- Pivot pin that joins a robot's push rod to a fork. Datum: outer face of the near ear, depth measured inward.
- Fork: ears 30 thick, outer faces 124 apart, both bored Ø50; the near ear has a flat face of Ø100.
- Rod eye: two 40 × 68 × 19 tapered roller bearings, at depths 41 to 60 and 64 to 83. A loose shim ring lies between them.
- A lip seal runs on Ø50 at depth 34 to 41.
- From the far side a Ø50 sleeve with a Ø40 socket comes in to depth 83. The socket's floor is at 104.5, and an M10 screw passes through it. Pin and sleeve together must squeeze the bearings' inner rings.
- Load: 70 kN across the pin, in both directions, while the rod swings.
- 1,200 a year.

At 70 kN the pin works as a short beam between the ears. With supports at the ears' middles, each bearing's 35 kN acts 35.5 mm inside, which gives 1.25 kN·m. On Ø40 that is about 200 MPa, reversing, so I turn it from 42CrMo4 bar and grind the journal.

The near end is Ø49.96 to a depth of 41. This fills the ear, carries the seal and ends in the shoulder for the first bearing. The journal is Ø39.98, because the inner rings must slide when the screw squeezes them.

The journal meets that shoulder in a 0.8 mm fillet, which fits under the 1 mm chamfer of the bearing's inner ring. The moment there is 35 kN × 26 mm = 0.91 kN·m, or 145 MPa, reversing, and a sharp corner can treble that and start a crack. With the fillet the peak is about 2.3 × 145 = 330 MPa. 42CrMo4 bears this only if it is hardened and tempered, so I order the bar in that state.

The pin ends at 103, which is 20 mm inside the sleeve and 1.5 short of its floor. The M10 thread in its end can therefore draw the sleeve up. A 6 mm chamfer on the nose picks up the loose shim. A Ø98 flange with four M6 screws holds the pin to the ear.

CAD program (build123d, mm):

```python
"""Push pin. z = 0 is the outer face of the near ear, and depth runs toward -z."""

import math
from collections import namedtuple
from build123d import *

DRAFT = 1.5
STOCK, OVERRUN = 4, 2  # on machined faces of castings, and how far the cutter passes their edge
LEAD, NOSE = 1, 6  # lead-in chamfer of seats and shaft ends, and that of a pin which has to pick up a loose shim
SEAT_PLAY = 0.02  # g6 journals and G6 housings, where a ring has to slide
ROOT = 0.8  # fillet at the foot of a journal that is bent
SLIP = 0.04
PITCH = {3: 0.5, 4: 0.7, 5: 0.8, 6: 1, 8: 1.25, 10: 1.5, 12: 1.75, 14: 2, 16: 2, 20: 2.5, 24: 3}
TAP_DRILL = {3: 2.5, 4: 3.3, 5: 4.2, 6: 5, 8: 6.8, 10: 8.5, 12: 10.2, 14: 12, 16: 14, 20: 17.5, 24: 21}
CLEAR = {3: 3.4, 4: 4.5, 5: 5.5, 6: 6.6, 8: 9, 10: 11, 12: 13.5, 16: 17.5, 20: 22, 24: 26}
SINK = {4: 8, 5: 10, 6: 11, 8: 15, 10: 18, 12: 20, 16: 26, 20: 33}
Ring = namedtuple("Ring", "bore d width cup", defaults=(0,))  # cup: the width of a tapered roller bearing's outer ring
PIVOT_BEARING, PIVOT_SEAL = Ring(40, 68, 19, 14.5), Ring(50, 68, 7)  # 32008
PUSH_EYE = 56
PUSH_FORK = 124
CAP = 98
CAP_CIRCLE = 84


def up(x=0, y=0, z=0):
    return Pos(x, y, z)


def down(x=0, y=0, z=0):
    return Pos(x, y, z) * Rot(180, 0, 0)


def around(at, d, angles, start=0):
    """Places on a circle: so many, evenly spaced, or at the angles listed."""
    if isinstance(angles, int):
        angles = [start + k * 360 / angles for k in range(angles)]
    return [at * Rot(0, 0, a) * Pos(d / 2, 0) for a in angles]


def tangents(circles):
    """For each circle (a, b, signed radius) of a loop, the outward normal of the line that leaves it."""
    normals = []
    for (a0, b0, r0), (a1, b1, r1) in zip(circles, circles[1:] + circles[:1]):
        turn = math.atan2(b1 - b0, a1 - a0) - math.acos((r0 - r1) / math.hypot(a1 - a0, b1 - b0))
        normals.append((math.cos(turn), math.sin(turn)))
    return normals


def circles_of(outline):
    """An outline lists corners (a, b, radius) and bosses (a, b, radius, "centre"); this gives the circles that its lines touch."""
    if len(outline) == 1:
        return [outline[0][:3]]
    if sum(p[0] * q[1] - q[0] * p[1] for p, q in zip(outline, outline[1:] + outline[:1])) < 0:
        outline = outline[::-1]
    normals, circles = tangents([(p[0], p[1], p[2] if len(p) > 3 else 0) for p in outline]), []
    for p, m, n in zip(outline, normals[-1:] + normals, normals):
        r = p[2] if len(p) > 3 else math.copysign(p[2], m[0] * n[1] - m[1] * n[0])
        back = 0 if len(p) > 3 else r / (1 + m[0] * n[0] + m[1] * n[1])
        circles.append((p[0] - back * (m[0] + n[0]), p[1] - back * (m[1] + n[1]), r))
    return circles


def contour(outline, level=0, along="z", inset=0):
    """The outline as lines and arcs, square to an axis: (x, y) across z, (x, z) across y, (y, z) across x."""
    def point(c, n):
        a, b = c[0] + c[2] * n[0], c[1] + c[2] * n[1]
        return Vector({"x": (level, a, b), "y": (a, level, b), "z": (a, b, level)}[along])

    circles = [(a, b, r - inset) for a, b, r in circles_of(list(outline))]
    if len(circles) == 1:
        axis = {"x": (1, 0, 0), "y": (0, 1, 0), "z": (0, 0, 1)}[along]
        return Wire.make_circle(circles[0][2], Plane(point(circles[0], (0, 0)), z_dir=axis))
    normals, edges = tangents(circles), []
    for c, following, m, n in zip(circles, circles[1:] + circles[:1], normals[-1:] + normals, normals):
        if c[2]:
            way = math.copysign(1, c[2])
            start = math.atan2(m[1], m[0])
            middle = start + way * (way * (math.atan2(n[1], n[0]) - start) % math.tau) / 2
            edges.append(Edge.make_three_point_arc(point(c, m), point(c, (math.cos(middle), math.sin(middle))), point(c, n)))
        edges.append(Edge.make_line(point(c, n), point(following, n)))
    return Wire(edges)


def disc(d, a=0, b=0):
    return [(a, b, d / 2, "centre")]


def stack(sections, along="z", edges=(0, 0)):
    """A ruled loft through (outline, level, inset) sections, with a radius round each end face."""
    solid = Solid.make_loft([contour(outline, level, along, inset) for outline, level, inset in sections], True)
    for radius, (_, level, _) in zip(edges, (sections[0], sections[-1])):
        if radius:
            rim = [e for e in solid.edges() if all(abs(tuple(e @ t)["xyz".index(along)] - level) < 1e-4 for t in (0, 0.5, 1))]
            solid = solid.fillet(radius, rim)
    return solid


def slab(outline, low, high, parting=None, edge=0, along="y"):
    """The outline extruded from low to high, with draft away from the parting if there is one."""
    edges = edge if isinstance(edge, tuple) else (edge, edge)
    if parting is None:
        return stack([(outline, low, 0), (outline, high, 0)], along, edges)
    widest = min(max(parting, low), high)
    return stack([(outline, level, abs(level - widest) * math.tan(math.radians(DRAFT))) for level in sorted({low, widest, high})], along, edges)


def drum(d, low, high, at=Pos(), edge=0, parting=None):
    return slab(disc(d), low, high, parting, edge, "z").moved(at)


def spun(profile):
    """The (radius, z) profile revolved about z."""
    with BuildPart() as part:
        with BuildSketch(Plane.XZ):
            Polygon(*profile, align=None)
        revolve(axis=Axis.Z)
    return part.part.solid()


def ring(bore, d, low, high, lead=0):
    """Profile of a ring, or of a disc if there is no bore, with its outer edges chamfered."""
    outer = [(d / 2 - lead, low), (d / 2, low + lead), (d / 2, high - lead), (d / 2 - lead, high)] if lead else [(d / 2, low), (d / 2, high)]
    return [(bore / 2, low), *outer, (bore / 2, high)]


Facing = namedtuple("Facing", "name at size bore stock", defaults=(0, STOCK))  # size and bore: diameters, or outlines
Flank = namedtuple("Flank", "name at outline side hemmed", defaults=(None, False))
Bore = namedtuple("Bore", "name at d depth cored seat", defaults=(0, True))  # a seat is finished to size, with a lead-in
Groove = namedtuple("Groove", "name at d width")  # in a bore
Holes = namedtuple("Holes", "name places d depth thread sink reamed above countersink pointed", defaults=(None, None, False, 0, 0, False))


def tapped(name, places, m, length, through=False, above=0):
    """Threads so long, drilled three pitches deeper, or right through a wall of that length."""
    length += 2 * PITCH[m] * through
    return Holes(name, places, TAP_DRILL[m], length + (1.5 if through else 3) * PITCH[m], (m, length), above=above)


def clearing(name, places, m, depth, sunk=0, above=0):
    return Holes(name, places, CLEAR[m], depth + 2, sink=(SINK[m], sunk) if sunk else None, above=above)


def cutters(cut):
    if isinstance(cut, Flank):
        return [slab(cut.outline, 0, STOCK + 6, along="z").moved(cut.at)]
    if isinstance(cut, Facing):
        if isinstance(cut.size, list):
            return [stack([(cut.size, 0, -OVERRUN), (cut.size, cut.stock + 2, -OVERRUN)]).moved(cut.at)]
        return [spun(ring(cut.bore, cut.size, 0, cut.stock + 2)).moved(cut.at)]
    if isinstance(cut, Groove):
        return [drum(cut.d, -cut.width, 0, cut.at)]
    if isinstance(cut, Bore):
        mouth = [(cut.d / 2, -LEAD), (cut.d / 2 + LEAD, 0), (cut.d / 2 + LEAD, 0.5)] if cut.seat else [(cut.d / 2, 0.5)]
        return [spun([(0, -cut.depth), (cut.d / 2, -cut.depth), *mouth, (0, 0.5)]).moved(cut.at)]
    steps = [(cut.d - 0.2, cut.depth + 2)] * cut.reamed + [step for step in ((cut.d, cut.depth), cut.thread, cut.sink) if step]
    profile = [(0, -steps[0][1] - 0.3 * cut.d * cut.pointed)]
    for (d, depth), top in zip(steps, [-depth for _, depth in steps[1:]] + [cut.above + 0.5]):
        profile += [(d / 2, -depth), (d / 2, top)]
    if cut.countersink:
        profile[-1:] = [(cut.d / 2, (cut.d - cut.countersink) / 2), (cut.countersink / 2 + cut.above + 0.5, cut.above + 0.5)]
    hole = spun([*profile, (0, cut.above + 0.5)])
    return [hole.moved(place) for place in cut.places]


def machine(cuts):
    """Takes the faces, then the bores, then the holes out of the part that is being built."""
    for kind in ((Facing, Flank), Bore, Groove, Holes):
        solids = [solid for cut in cuts if isinstance(cut, kind) for solid in cutters(cut)]
        if solids:
            add(solids, mode=Mode.SUBTRACT)


def stepped(low, outside, inside=()):
    """Profile of a turned piece from low up: steps (diameter, up to z) outside and inside, with every outer corner chamfered."""
    def walk(steps):
        return [(d / 2, z) for (d, top), bottom in zip(steps, [low] + [s[1] for s in steps]) for z in (bottom, top)]

    loop, profile = walk(outside) + walk(list(inside) or [(0, outside[-1][1])])[::-1], []
    for a, b, c in zip(loop[-1:] + loop, loop, loop[1:] + loop[:1]):
        convex = (b[0] - a[0]) * (c[1] - b[1]) > (b[1] - a[1]) * (c[0] - b[0])
        lead = LEAD if min(math.dist(a, b), math.dist(b, c)) > 3 else LEAD / 2
        profile += [tuple(q + (p - q) * lead / math.dist(end, b) for p, q in zip(end, b)) for end in (a, c)] if convex and b[0] else [b]
    return profile


def nosed(profile):
    """With the long chamfer on its lower end."""
    (_, low), (r, _) = profile[:2]
    return [(r - NOSE, low), (r, low + NOSE), *profile[2:]]


def flange_holes(thick, circle, count, m, start=0):
    return clearing("flange screws", around(up(z=thick), circle, count, start), m, thick, sunk=m)


def end_thread(at, m=10):
    return tapped("end screw", [at], m, 2.5 * m)


CAP_THICK = 10
PUSH_SHOULDER, PUSH_PIN_LENGTH = (PUSH_FORK - PUSH_EYE) / 2 + PIVOT_SEAL.width, 103
PUSH_PIN = nosed(stepped(-PUSH_PIN_LENGTH, [(PIVOT_BEARING.bore - SEAT_PLAY, -PUSH_SHOULDER), (PIVOT_SEAL.bore - SLIP, 0), (CAP, CAP_THICK), (58, CAP_THICK + 4)]))
PUSH_PIN_CUTS = [end_thread(down(z=-PUSH_PIN_LENGTH)), flange_holes(CAP_THICK, CAP_CIRCLE, 4, 6, 45)]


def point(frame, x=0, y=0, z=0):
    return [round(v, 3) for v in (frame * Pos(x, y, z)).position]


profile = PUSH_PIN
cuts = PUSH_PIN_CUTS
roots = [((PIVOT_BEARING.bore - SEAT_PLAY) / 2, -PUSH_SHOULDER)]  # the fillet lies under the chamfer of the first bearing's inner ring

with BuildPart() as part:
    with BuildSketch(Plane.XZ) as section:
        Polygon(*profile, align=None)
        for corner in roots:
            fillet(section.vertices().sort_by_distance(corner)[0], ROOT)
    revolve(axis=Axis.Z)
    machine(cuts)

result = part.part
```
